Structural core of a wheel-hub drive. Datum: the chassis plate's outer face, z outwards.
- Chassis plate: 6 mm thick, bore 134.1, eight M6 threads on a 154 circle.
- Stator: 115 diameter, z 0 to 25, bonded in. Its windings are 109.4 across and reach 6.5 mm beyond each end. The air gap to the rotor is 0.6 mm.
- Rotor's front ball bearing: 35 outside, z 33 to 43, bonded in.
- End shield: meets the part at z −12, with a 115 spigot and four M4 screws on a 124 circle.
- Gear case: meets it at z 45, centred on 120 diameter, with eight M5 screws on a 105 circle.
- The turning wheel surrounds it from z 35 outwards, with a clear bore of 132.
- Load: 2,700 N from the wheel at z 70; 60 N m peak torque.
- The stator's heat must reach the chassis.
- 200 a year.

With only 0.6 mm of air gap, stator and rotor bearing must share one axis. Their seats and the 134 mm pilot are therefore turned in one chucking from 6061, which also carries the stator's heat to the chassis plate.

A 170 mm flange, 9 mm thick, takes the eight M6 screws. Beyond it the body drops to 126 mm, which leaves 3 mm inside the wheel's 132 mm bore. The wall over the stator is still 5.5 mm. At the flange the wheel's load gives 2,700 × 61 = 165 N m, under 3 MPa in that wall.

A 12 mm wall closes the outer end. It holds the bearing against a 2 mm lip, and its depth gives the M5 screws full threads. A recess 120 across and 2 deep centres the gear case. The bore steps in to 111.4 behind the stator: a shoulder for the stack that clears the windings by 1 mm.

CAD program (FreeCAD, mm):

```python
"""Motor housing. Here z runs outwards from the end shield's joint; the chassis plate's outer face, the brief's datum, lies at z = 12."""

import math
import FreeCAD as App
import Part
from FreeCAD import Vector

PITCH = {3: 0.5, 4: 0.7, 5: 0.8, 6: 1, 8: 1.25, 10: 1.5, 12: 1.5, 16: 1.5}  # ISO metric coarse; fine for glands and sockets
CLEAR = {3: 3.4, 4: 4.5, 5: 5.5, 6: 6.6, 8: 9, 10: 11}  # ISO 273 medium


def polar(r, degrees):
    return r * math.cos(math.radians(degrees)), r * math.sin(math.radians(degrees))


def circle_of(count, r, start=0):
    return [polar(r, start + k * 360 / count) for k in range(count)]


BOX_X = 92
SIDE_T = 6
SIDE_X = BOX_X + 2
SIDE_FACE = SIDE_X + SIDE_T
DRIVE_X, DRIVE_R, DRIVE_PILOT_R = 88, 63, 67
DRIVE_FLANGE_R, DRIVE_FLANGE_T = 85, 9
DRIVE_FLANGE_Z = SIDE_FACE - DRIVE_X
STATOR_R = 57.5
STATOR_Z = 12
STACK = 25
WALL_Z = 45
GEAR_CASE_Z = 57
BALL_OD = 35
BALL_W = 10
OUTPUT_OD, OUTPUT_OUTER = 120, 52.5  # bolted crossed roller bearing
DRIVE_SCREWS = circle_of(8, 77, 22.5)
SHIELD_SCREWS = circle_of(4, 62, 45)
CASE_SCREWS = circle_of(8, OUTPUT_OUTER)


def chamfered(profile):
    """The corners of a turned section, each (r, z) or (r, z, chamfer)."""
    points = []
    for k, (r, z, *c) in enumerate(profile):
        ends = (profile[k - 1], profile[(k + 1) % len(profile)]) if c else ()
        points += [(r + (e[0] - r) * c[0] / math.dist(e[:2], (r, z)), z + (e[1] - z) * c[0] / math.dist(e[:2], (r, z))) for e in ends] or [(r, z)]
    return points


def half_section(profile):
    points = [Vector(r, 0, z) for r, z in chamfered(profile)]
    return Part.Face(Part.makePolygon(points + points[:1]))


def holes(at, z, d, depth, way=-1, tap=False):
    """The cylinders to cut for a set of holes. A blind thread has its core three pitches deeper."""
    cylinders = []
    for x, y in at:
        cylinders.append(Part.makeCylinder(d / 2, depth, Vector(x, y, z), Vector(0, 0, way)))
        if tap == "blind":
            cylinders.append(Part.makeCylinder((d - PITCH[d]) / 2, depth + 3 * PITCH[d], Vector(x, y, z), Vector(0, 0, way)))
    return cylinders


SEAT_R, STATOR_END, BALL_R = OUTPUT_OD / 2, STATOR_Z + STACK, (BALL_OD + 0.02) / 2
HOUSING = [(STATOR_R + 0.025, 0, 0.5), (DRIVE_PILOT_R, 0, 1), (DRIVE_PILOT_R, DRIVE_FLANGE_Z), (DRIVE_FLANGE_R, DRIVE_FLANGE_Z, 0.5),
           (DRIVE_FLANGE_R, DRIVE_FLANGE_Z + DRIVE_FLANGE_T, 0.5),
           (DRIVE_R, DRIVE_FLANGE_Z + DRIVE_FLANGE_T, 1.5), (DRIVE_R, GEAR_CASE_Z + 2, 0.5), (SEAT_R, GEAR_CASE_Z + 2, 0.5), (SEAT_R, GEAR_CASE_Z),
           (BALL_R - 2.5, GEAR_CASE_Z, 0.3), (BALL_R - 2.5, WALL_Z + BALL_W),
           (BALL_R, WALL_Z + BALL_W), (BALL_R, WALL_Z, 0.5), (STATOR_R - 1.8, WALL_Z), (STATOR_R - 1.8, STATOR_END), (STATOR_R + 0.025, STATOR_END)]
HOUSING_HOLES = (holes(CASE_SCREWS, GEAR_CASE_Z, 5, GEAR_CASE_Z - WALL_Z, tap=True)
                 + holes(DRIVE_SCREWS, DRIVE_FLANGE_Z, CLEAR[6], DRIVE_FLANGE_T, 1)
                 + holes(SHIELD_SCREWS, 0, 4, 11, 1, "blind"))

housing = half_section(HOUSING).revolve(Vector(0, 0, 0), Vector(0, 0, 1), 360)
housing = housing.cut(HOUSING_HOLES)

result = housing
Part.show(result)
```
